Copper contact jaws lose their grip as they warm, so each jaw of a meter socket needs a separate spring. Sizes are from the jaw's centre.

- The jaw has two upright leaves, 1.5 mm thick, reaching 10 to either side. Their outsides are 5.0 apart as stamped, before the spring narrows them, and 5.4 with a meter blade in.
- The leaves are parallel over about 12 of height. In the middle of that stretch each has a 3.3 hole.
- With the blade in, each leaf must press on it with 55 to 83 N, nearly all of it from the spring.
- The spring is pushed on from one side. On the other, a steel ear stands 10.3 from the centre.
- It must stay in place as meters are plugged and pulled, and must not touch the blade.
- Each socket has seven jaws, which makes 140,000 springs a year.

Steel holds its force at temperatures where copper relaxes, so the grip comes from a C-shaped clip of 0.8 mm spring steel. It is stamped from hard strip and closed over a mandrel. The inner bend radius is 3.2, four thicknesses, because hard strip cracks in tight bends.

The clip is 12 wide, to match the parallel part of the leaves. Its back stands 19 from the jaw's centre, 9 beyond the leaves' edge, which gives the arms length to flex. They are drawn 5.0 apart, to suit the leaves as stamped. When free, each is bent 3.5 degrees further in, so that it draws the empty leaves together and already presses before the blade spreads them to 0.2 a side beyond their stamped place. The force has to be measured.

A dimple in each arm, 3.2 across and 0.6 high, catches in the leaf's hole and stays 0.9 short of the blade. The tips flare to lead the clip on, and end about 1.6 before the steel ear. Each flares by 2.2, which sets them about 6.3 apart with the arms free. With a flare of 1.5 they would stand only about 4.8 apart, and butt against the edges of the leaves, which are 5.0 apart.

The model, in OpenSCAD:

```openscad
// Jaw spring. z = 0 is the outer face of its back; the jaw's centre is at z = 19, and x runs along the jaw's height.

$fn = 96;
eps = 0.01;

BOTH = [1, -1];
JAW_T = 1.5;
JAW_GAP = 2;
SPRING_T = 0.8;
SPRING_R = 3.2;
SPRING_W = 12;
SPRING_REACH = 19;
CATCH = [2, 0.6];

function symmetric(half) = concat(
    [for (i = [len(half) - 1:-1:0]) [-half[i][0], half[i][1]]],
    half
);

ARM = (JAW_GAP + SPRING_T) / 2 + JAW_T;
SPRING_LINE = symmetric([
    [ARM + 2.2, SPRING_T / 2],
    [ARM, SPRING_REACH - 4.5],
    [ARM, SPRING_REACH + 5],
    [ARM + 2.2, SPRING_REACH + 8.5]  // flared to pass over the leaves with the arms free
]);

function dir(a) = [cos(a), sin(a)];
function heading(p, q) = atan2(q[1] - p[1], q[0] - p[0]);

// Line with its corners rounded to radius r, then shifted to its left by o.
function side(line, r, o) =
    let (last = len(line) - 1)
    concat(
        [line[0] + o * dir(heading(line[0], line[1]) + 90)],
        [for (i = [1:last - 1])
            let (
                a = heading(line[i - 1], line[i]),
                b = heading(line[i], line[i + 1]),
                turn = (b - a + 540) % 360 - 180,
                s = sign(turn),
                centre = line[i] - r * tan(abs(turn) / 2) * dir(a) + s * r * dir(a + 90),
                steps = ceil(abs(turn) * $fn / 360)
            )
            for (j = [0:steps])
                centre + (o - s * r) * dir(a + turn * j / steps + 90)],
        [line[last] + o * dir(heading(line[last - 1], line[last]) + 90)]
    );

// Section of a sheet, t thick, with bends of inner radius r.
module bent(line, t, r) {
    left = side(line, r + t / 2, t / 2);
    right = side(line, r + t / 2, -t / 2);
    polygon(concat(left, [for (i = [len(right) - 1:-1:0]) right[i]]));
}

// 45 degree cone on z = 0, carried on by eps below it.
module dimple(d, h) {
    translate([0, 0, -eps])
        cylinder(h = h + eps, r1 = d / 2 + h + eps, r2 = d / 2);
}

// Outer faces of the arms, with z pointing inwards.
module on_arms() {
    for (s = BOTH)
        translate([0, s * (ARM + SPRING_T / 2), SPRING_REACH])
            rotate([s * 90, 0, 0])
                children();
}

difference() {
    union() {
        rotate([90, 0, 90])
            linear_extrude(height = SPRING_W, center = true)
                bent(SPRING_LINE, SPRING_T, SPRING_R);
        on_arms()
            translate([0, 0, SPRING_T])
                dimple(CATCH[0], CATCH[1]);
    }
    on_arms()
        dimple(CATCH[0], CATCH[1]);
}
```
